On a climbing robot, the front gripper hangs on a free wrist that can be locked straight. This block is the wrist's fixed half. Origin: the pivot; z forward, x away from the bark; millimetres.

- It stands on a plate at z -14, held by two M2 screws from behind, at x 3, y ±6.5.
- A ring, 15.6 wide along y, 19 across and from z -1 to 7.4, pitches 45 degrees each way on 5.9 trunnions, 25 long overall. The block must stop it away from the bark; a separate keeper stops it on the other side.
- The keeper closes the block from the bark's side, with 2.2 screws at z -6, y ±10.5.
- A neck in the ring carries a three-sided cone, its edges at 45 degrees and one of them away from the bark, a shoulder of 30 degrees round it, and a clip of 14 diameter. A wire on the axis draws it back to lock, when the cone's radius is 4.7 at z -10.7, and shoulder and clip reach down to z -10.4 and -6.9.
- Pull: 23.5 N along z.
- Outdoors, dry; ten a year.

The pull runs along z, so the trunnions go in across it. Their 6.2 slots open toward the bark, and solid lips carry the load while the keeper only shuts the way out. Each lip is 5 wide and 3.9 deep. With 11.75 N at 3.1 mm, it sees about 3 MPa.

Two cheeks 16 apart leave the ring 0.2 a side. Between them, on the side away from the bark, a wall slopes so that the ring lands flat on it at 45 degrees.

The base is 4.3 thick, enough for 4 mm threaded inserts that take the plate's screws. Through it goes a hollow three-sided cone, which stops both pitch and twist once the neck is home. A dish of 30 degrees round it leads the cone in from a tilted start, and gives the neck's shoulder room. The clip needs none: it stays 2.8 above the base.

Such a seat is awkward to cut. Powder printing in PA12 makes it directly, base down, so that the cone comes out clean.

The part in CadQuery (millimetres):

```python
"""Wrist block: its base has the hollow cone, its cheeks take the ring's trunnions from the bark's side."""

from math import cos, radians, sin, tan
import cadquery as cq

SMALL_PILOT = 1.7
LEAD = 0.3  # lead-in chamfer
WRIST_PIVOT = 14
WRIST_PITCH = 45
LOCK_TRAVEL = 5
BLOCK_W, BLOCK_H, BLOCK_BASE, BLOCK_NOSE, BLOCK_GAP, BLOCK_SCREWS = 26, 22, 4.3, 7, 16, ((3, -6.5), (3, 6.5))
RING_W = 19
TRUNNION_D = 6
PITCH_STOP_Z = 3
CLIP_D = 14
CONE_Z, CONE_R, CONE_L, DISH = -5.7, 4.7, 3, 30  # three-sided, and led into its seat by a dish of this slope
KEEPER_SCREW_Z = -6
INSERT_D = 3


def turned(point, angle):
    x, y = point
    return (x * cos(radians(angle)) - y * sin(radians(angle)), x * sin(radians(angle)) + y * cos(radians(angle)))


def side(y):
    """The x-z plane at y; what is extruded from it grows toward -y."""
    return cq.Workplane("XZ", origin=(0, y, 0))


def level(z):
    return cq.Workplane("XY", origin=(0, 0, z))


def cone(z, above, below):
    """The three-sided lock cone, of radius CONE_R at z; it narrows toward -z by 1 mm in radius a millimetre."""
    return (
        level(z - below)
        .polygon(3, 2 * (CONE_R - below))
        .workplane(offset=above + below)
        .polygon(3, 2 * (CONE_R + above))
        .loft(combine=True)
    )


def dish_rise(radius):
    return (radius - CONE_R / 2) * tan(radians(DISH))


CHEEK_Y = (BLOCK_W + BLOCK_GAP) / 4
SLOT_W = TRUNNION_D + 0.2
BLOCK_FLOOR = BLOCK_BASE - WRIST_PIVOT


def pitch_stop(outside):
    """A wall between the block's cheeks, on whose slope the ring's side lands at full pitch."""
    x, z = turned((RING_W / 2, PITCH_STOP_Z), -WRIST_PITCH)
    top = z + (outside - x) / tan(radians(WRIST_PITCH))
    return (
        side(BLOCK_GAP / 2)
        .polyline([(x, BLOCK_FLOOR), (outside, BLOCK_FLOOR), (outside, top), (x, z)])
        .close()
        .extrude(BLOCK_GAP)
    )


half, seat = BLOCK_H / 2, CONE_Z - LOCK_TRAVEL

block = (
    level(-WRIST_PIVOT)
    .box(BLOCK_H, BLOCK_W, WRIST_PIVOT + BLOCK_NOSE, centered=(True, True, False))
    .edges("|Y and >Z and >X")
    .fillet(half - 1)
    .edges("|Y and >Z and <X")
    .fillet(BLOCK_NOSE - SLOT_W / 2 - 1)
)

# trunnion slot, open toward -x
slot = (
    side(BLOCK_W / 2)
    .center(SLOT_W / 2 - BLOCK_H, 0)
    .slot2D(2 * BLOCK_H, SLOT_W)
    .extrude(BLOCK_W)
)
gap = level(BLOCK_FLOOR).box(2 * BLOCK_H, BLOCK_GAP, BLOCK_NOSE - BLOCK_FLOOR, centered=(True, True, False))
block = block.cut(slot).cut(gap).union(pitch_stop(half))

# lock cone and its dish
dish = (
    cq.Workplane("XZ")
    .polyline([
        (0, seat),
        (CONE_R / 2, seat),
        (CLIP_D / 2, seat + dish_rise(CLIP_D / 2)),
        (0, seat + dish_rise(CLIP_D / 2)),
    ])
    .close()
    .revolve(360, (0, 0, 0), (0, 1, 0))
)
block = block.cut(cone(seat, BLOCK_FLOOR - seat, CONE_L + 0.5)).cut(dish)

# insert holes in the base
inserts = level(-WRIST_PIVOT).pushPoints(BLOCK_SCREWS).circle(INSERT_D / 2).extrude(BLOCK_BASE)
block = block.cut(inserts)

# keeper screw pilots in the cheeks
block = (
    block.copyWorkplane(cq.Workplane("ZY", origin=(-half, 0, KEEPER_SCREW_Z)))
    .pushPoints([(0, -CHEEK_Y), (0, CHEEK_Y)])
    .cskHole(SMALL_PILOT, SMALL_PILOT + 2 * LEAD, 90, depth=7)
)

result = block
```
